- Top end of a drone's landing leg: it carries the leg tube, turns on a pivot, and is swung and locked by a sliding nut.
- Datum: the pivot. Lowered, the leg leans 13 degrees outward; it swings 76 degrees further up.
- Pivot: a 5 mm pin between two cheeks 18 mm apart. The pin must turn with this part.
- Ceiling: a flat plate 17 mm above the pivot.
- Nut: 8 mm round with flats 7 mm apart above and below, lying across the cheeks with its axis 10 mm above the pivot. Its ends run in slots in the cheeks, which carry any load square to the screw. It slides level from 7.8 mm inboard to 7.8 outboard to swing the leg, then to 12.5 mm to lock it down. A 4 mm screw runs through its middle.
- Inward stop: a fixed web, its underside 4.5 mm below the pivot, on the inboard side, beginning 11.5 mm from the pivot.
- Tube: 25 mm, starting 31 mm from the pivot, with a 3.1 mm cross hole 10 mm further on, parallel to the pivot.
- Landing: 36 N m, pushing the foot outward. None of it may load the screw.
- 2,000 a year, outdoors.

The nut has to do two jobs, so the head has two faces for it. A fork with an 8.1 mm gap takes the nut and turns its slide into the swing. Beside the fork is a flat land, which lies just under the nut once it has run out to 12.5 mm. A landing presses the land up against the nut with 36 / 0.0125 = 2,880 N, square to the screw. A 5 mm slot lets the screw pass with the leg up or down.

On the inboard side, a heel comes up under the fixed web and stops the lowered leg.

Two thousand a year of such a shape are milled from 6061 blocks, without a casting tool. The head is 17.8 mm wide, to turn between the cheeks. The neck is 16 mm deep and sees about 47 MPa.

Below, a 29 mm barrel with a 25.1 mm bore grips 25 mm of tube. A sawn lug with two M3 screws clamps it and runs up into the neck as a brace. A cross screw keeps the tube from turning, and an M3 grub screw locks the pivot pin.

The model, in FreeCAD:

```python
"""Leg socket. The pivot is the origin and z runs up along the leg; lowered, the part stands turned 13 degrees from this, foot outward (+x)."""

import math
import FreeCAD as App
import Part
from FreeCAD import Vector

CLEAR_M3 = 3.4
LEAD_IN = 0.4
SPLAY, LEG_SWING = 13, 76
LEG_KEY = 10  # from the tube's upper end to its cross hole
SOCKET_SEAT = 31  # from the pivot to the tube's end
SLEEVE_BORE = 25.1
CROSS_HOLE = 3.1
NUT_Z = 10
NUT_D = 8
NUT_FLATS = 7
NUT_PLAY = 0.03
CRANK = LEG_SWING / 2
LOCK_X = 12.5
KNUCKLE_LOW = -8
WEB_LOW = -4.5
SCREW_TIP = LOCK_X + NUT_D / 2
PIVOT_D = 5
SOCKET_D, SOCKET_TOP, SOCKET_END, SOCKET_W = 29, 26, 56, 17.8
LUG_X, LUG_W, LUG_BLEND, LUG_SCREW_X, LUG_SCREWS, SLIT, SLIT_END = -19.5, 12, 5.5, -16, (42, 51), 1.5, (-31.5, -45, 20)
FORK_W, FORK_L, FORK_FLOOR, FORK_SLOT, FORK_GAP, NECK_IN, NECK_OUT, NECK_ROOT = 16, 14.2, 7.5, 5, 8.1, -9, 7, 2.5
LAND_Z, LAND_X = NUT_Z - NUT_FLATS / 2 - NUT_PLAY, (8, 15.2)  # with the leg down
GUSSET_AT, GUSSET_R, PIVOT_GRUB_Y = -25, 12, 5.7  # the face that carries the land: its direction and distance
HEEL_X = -14.5  # the heel lies between the cheeks, flush with them
BRACE_TOP, BRACE_SLOPE = 15, 40  # the clamp's lug runs up into the neck


def outline(corners):
    """A face in the XZ plane through (x, z, radius) corners."""
    points = [Vector(x, 0, z) for x, z, radius in corners]
    starts, ends, arcs = [], [], []
    for i, corner in enumerate(points):
        radius = corners[i][2]
        if not radius:
            starts.append(corner)
            ends.append(corner)
            arcs.append(None)
            continue
        back = (points[i - 1] - corner).normalize()
        ahead = (points[(i + 1) % len(points)] - corner).normalize()
        half = back.getAngle(ahead) / 2
        start = corner + back * (radius / math.tan(half))
        end = corner + ahead * (radius / math.tan(half))
        middle = corner + (back + ahead).normalize() * (radius / math.sin(half) - radius)
        starts.append(start)
        ends.append(end)
        arcs.append(Part.Arc(start, middle, end).toShape())
    edges = []
    for i, arc in enumerate(arcs):
        if arc:
            edges.append(arc)
        following = starts[(i + 1) % len(starts)]
        if ends[i].distanceToPoint(following) > 1e-6:
            edges.append(Part.LineSegment(ends[i], following).toShape())
    return Part.Face(Part.Wire(edges))


def slab(face, width):
    """A face in the XZ plane, extruded half the width each way."""
    return face.translated(Vector(0, -width / 2, 0)).extrude(Vector(0, width, 0))


def turned(u, v, angle):
    a = math.radians(angle)
    return u * math.cos(a) - v * math.sin(a), u * math.sin(a) + v * math.cos(a)


ORIGIN, TO_Y, TO_Z = Vector(0, 0, 0), Vector(0, 1, 0), Vector(0, 0, 1)
PIVOT_AXIS = Vector(0, -1, 0)  # positive angles turn x towards z
FORK_AT = 90 - CRANK - SPLAY  # from the socket's x axis
SCREW_WAYS = (-SPLAY, -SPLAY - LEG_SWING)  # the lead screw's direction in the socket, with the leg down and up


def socket_side():
    """The neck with its brace and heel, and the fork with its land, seen along the pivot."""
    half, splay, gusset = FORK_W / 2, math.radians(SPLAY), math.radians(GUSSET_AT)
    lowered = lambda x, z, radius: (*turned(x, z, -SPLAY), radius)
    reach = (NECK_IN - turned(0, half, FORK_AT)[0]) / math.cos(math.radians(FORK_AT))
    brace = [(NECK_IN, -BRACE_TOP, NECK_ROOT), (NECK_IN - (SOCKET_TOP - BRACE_TOP) / math.tan(math.radians(BRACE_SLOPE)), -SOCKET_TOP, 0)]
    foot = [(NECK_OUT + NECK_ROOT, -SOCKET_TOP, 0), (NECK_OUT, -SOCKET_TOP, NECK_ROOT)]
    land = [(NECK_OUT, (GUSSET_R - NECK_OUT * math.cos(gusset - splay)) / math.sin(gusset - splay), 3.5), lowered(LAND_X[1], (GUSSET_R - LAND_X[1] * math.cos(gusset)) / math.sin(gusset), 2),
            lowered(LAND_X[1], LAND_Z, 0.5), lowered(LAND_X[0], LAND_Z, 0)]
    prong = [(*turned(FORK_L, FORK_GAP / 2 - 1, FORK_AT), 0), (*turned(FORK_L, half, FORK_AT), 1), (*turned(reach, half, FORK_AT), 4)]
    on_neck = lambda z: (NECK_IN, (z - NECK_IN * math.sin(splay)) / math.cos(splay), NECK_ROOT)
    heel = [on_neck(WEB_LOW), lowered(HEEL_X, WEB_LOW, 0.5), lowered(HEEL_X, KNUCKLE_LOW, 0.5), on_neck(KNUCKLE_LOW)]
    return brace + foot + land + prong + heel


def socket_section():
    """The barrel with its clamping lug."""
    radius, half = SOCKET_D / 2, LUG_W / 2
    centre = Vector(-math.sqrt((radius + LUG_BLEND) ** 2 - (half + LUG_BLEND) ** 2), half + LUG_BLEND, 0)
    on_barrel = centre * (radius / (radius + LUG_BLEND))
    on_lug = Vector(centre.x, half, 0)
    blend = centre + (on_barrel + on_lug - centre * 2).normalize() * LUG_BLEND
    side = Vector(LUG_X + 1, half, 0)
    end = Vector(LUG_X, half - 1, 0)
    rounding = Vector(LUG_X + 1 - math.sqrt(0.5), half - 1 + math.sqrt(0.5), 0)
    opposite = lambda p: Vector(p.x, -p.y, 0)
    curves = [
        Part.Arc(opposite(on_barrel), Vector(radius, 0, 0), on_barrel),
        Part.Arc(on_barrel, blend, on_lug),
        Part.LineSegment(on_lug, side),
        Part.Arc(side, rounding, end),
        Part.LineSegment(end, opposite(end)),
        Part.Arc(opposite(end), opposite(rounding), opposite(side)),
        Part.LineSegment(opposite(side), opposite(on_lug)),
        Part.Arc(opposite(on_lug), opposite(blend), opposite(on_barrel)),
    ]
    return Part.Face(Part.Wire([c.toShape() for c in curves]))


socket = slab(outline(socket_side()), SOCKET_W)

brace_height = SOCKET_TOP - BRACE_TOP
inside = socket_section().extrude(Vector(0, 0, brace_height)).translated(Vector(0, 0, -SOCKET_TOP))
outside = Part.makeCylinder(SOCKET_D, brace_height, Vector(0, 0, -SOCKET_TOP)).cut(inside)
socket = socket.cut(outside)  # the brace is flush with the lug

barrel = socket_section().extrude(Vector(0, 0, SOCKET_END - SOCKET_TOP)).translated(Vector(0, 0, -SOCKET_END))
socket = socket.fuse(barrel).removeSplitter()

socket = socket.cut(Part.makeCylinder(SLEEVE_BORE / 2, SOCKET_END, Vector(0, 0, -SOCKET_SEAT), -TO_Z))  # for 25 tube
mouth = [e for e in socket.Edges
         if isinstance(e.Curve, Part.Circle)
         and abs(e.Curve.Radius - SLEEVE_BORE / 2) < 1e-4
         and abs(e.CenterOfMass.z + SOCKET_END) < 1e-4]
socket = socket.makeChamfer(LEAD_IN, mouth)

gap_x, gap = NUT_Z - 0.2, FORK_GAP / 2
gap_floor = Part.Arc(Vector(gap_x, 0, -gap), Vector(gap_x - gap, 0, 0), Vector(gap_x, 0, gap)).toShape()
gap_sides = Part.makePolygon([Vector(gap_x, 0, gap), Vector(gap_x + FORK_L, 0, gap), Vector(gap_x + FORK_L, 0, -gap), Vector(gap_x, 0, -gap)])
fork_gap = slab(Part.Face(Part.Wire([gap_floor] + gap_sides.Edges)), SOCKET_D)
socket = socket.cut(fork_gap.rotated(ORIGIN, PIVOT_AXIS, FORK_AT))  # takes the nut

for angle in SCREW_WAYS:
    length = 2 * SCREW_TIP + 2
    slot = Part.makeBox(length, FORK_SLOT, FORK_L, Vector(-length / 2, -FORK_SLOT / 2, FORK_FLOOR))
    socket = socket.cut(slot.rotated(ORIGIN, PIVOT_AXIS, angle))  # passes the screw

socket = socket.cut(Part.makeCylinder(PIVOT_D / 2, SOCKET_D, Vector(0, -SOCKET_D / 2, 0), TO_Y))

grub_x, grub_z = turned(1, 0, GUSSET_AT - SPLAY)
socket = socket.cut(Part.makeCylinder(1.5, GUSSET_R + 1, Vector(0, PIVOT_GRUB_Y, 0), Vector(grub_x, 0, grub_z)))  # M3, locks the pivot

socket = socket.cut(Part.makeCylinder(CROSS_HOLE / 2, SOCKET_D + 1, Vector(0, -(SOCKET_D + 1) / 2, -SOCKET_SEAT - LEG_KEY), TO_Y))

slit_x, slit_z, slit_r = SLIT_END
slit_top = Part.Arc(Vector(slit_x - slit_r, 0, slit_z), Vector(slit_x, 0, slit_z + slit_r), Vector(slit_x + slit_r, 0, slit_z)).toShape()
slit_sides = Part.makePolygon([Vector(slit_x + slit_r, 0, slit_z), Vector(slit_x + slit_r, 0, slit_z - slit_r),
                               Vector(slit_x - slit_r, 0, slit_z - slit_r), Vector(slit_x - slit_r, 0, slit_z)])
socket = socket.cut(slab(Part.Face(Part.Wire([slit_top] + slit_sides.Edges)), SLIT))  # the saw slit

for z in LUG_SCREWS:
    socket = socket.cut(Part.makeCylinder(1.5, SOCKET_D, Vector(LUG_SCREW_X, 0, -z), TO_Y))  # M3
    socket = socket.cut(Part.makeCylinder(CLEAR_M3 / 2, SOCKET_D, Vector(LUG_SCREW_X, 0, -z), -TO_Y))
    socket = socket.cut(Part.makeCylinder(3, SOCKET_D, Vector(LUG_SCREW_X, -LUG_W / 2, -z), -TO_Y))  # spot face

result = socket.removeSplitter()
Part.show(result)
```
